The bottom of a tablet press's powder hopper has to lead about 7 litres of granules into a spout without leaving any behind. The hopper is a tube of 197 mm bore that stands on the roof and rises 280 mm above it. Below, the spout ends in a silicone ring of 56 mm bore, 4 mm under the roof's top face, on which the outlet must seal from outside. The granules slide on polished steel from 50 degrees to the level, and the feeder draws up to 172 cm³/s. Food contact; 60 a year.

The slope comes first. At 60 degrees the wall is 10 steeper than the granules need, and the funnel from 197 mm down to its nose is 133 mm high, which leaves over half of the tube's height for storage above it.

The nose dips through the silicone ring. The cone's outside is 56 mm across about 10 mm above its end, so the ring's lip lies on the slope and seals by itself. The outlet is about 41 mm. I estimate about 540 cm³/s of free-flowing granules through it, to be tested.

A round shell with one wall thickness suits spinning: 1.5 mm 316L over a mandrel, with no seam to trap powder. The flat nose is then cut off square, 3.5 mm above its end, which opens the outlet. The bend there has a 3.5 mm inside radius. A 32 mm hole in the flat would leave a level ledge about 1 mm wide round it, and for another 2.7 mm the bend is flatter than the 50 degrees that the granules need, so a ring of powder almost 4 mm wide would be held back, where none may stay. With the bend cut off, the slope runs straight to the outlet's edge. The cone is polished before it is welded into the tube. Its upper edge leaves a groove 1.3 mm wide and 0.75 mm deep along the tube's wall, so the weld is laid all round from inside and fills it. Filled only level, the groove would become a ledge that holds powder, so the weld also climbs the tube's wall to 2.3 mm above the cone's edge, and is then ground to the cone's 60 degrees and polished too. It lies about 160 mm below the tube's top, within reach. The model below is the cone alone, without the weld.

The part in FreeCAD (millimetres):

```python
"""Small hopper cone, upright on the hopper's axis; z = 0 lies 18 mm under the roof's top face, and the cone's lower end 3.5 mm higher."""

import math
import FreeCAD as App
import Part
from FreeCAD import Vector


def sin(angle):
    return math.sin(math.radians(angle))


def cos(angle):
    return math.cos(math.radians(angle))


def tan(angle):
    return math.tan(math.radians(angle))


def polar(radius, angle, about=(0, 0)):
    return about[0] + radius * cos(angle), about[1] + radius * sin(angle)


SHEET = 1.5
HOPPERS = {1: ((405, -380), 220, 1850, 1500), 2: ((-480, -105), 200, 1930, 1600)}  # place, diameter, top, elbow of the spout
NOSE_CUT = 3.5  # the spun nose is cut off at this height, above its bend, which would hold powder


def line(*points):
    return Part.makePolygon([Vector(r, 0, z) for r, z in points]).Edges


side = 2

nose, mouth = 20, HOPPERS[side][1] / 2 - SHEET
rim = (mouth, (mouth - nose) * tan(60))
tip = (nose + NOSE_CUT / tan(60), NOSE_CUT)  # the outside's lower edge

half_section = Part.Face(Part.Wire(line(tip, rim, polar(SHEET, 150, rim), (tip[0] - SHEET / sin(60), NOSE_CUT), tip)))
cone = half_section.revolve(Vector(0, 0, 0), Vector(0, 0, 1), 360)

result = cone
Part.show(result)
```
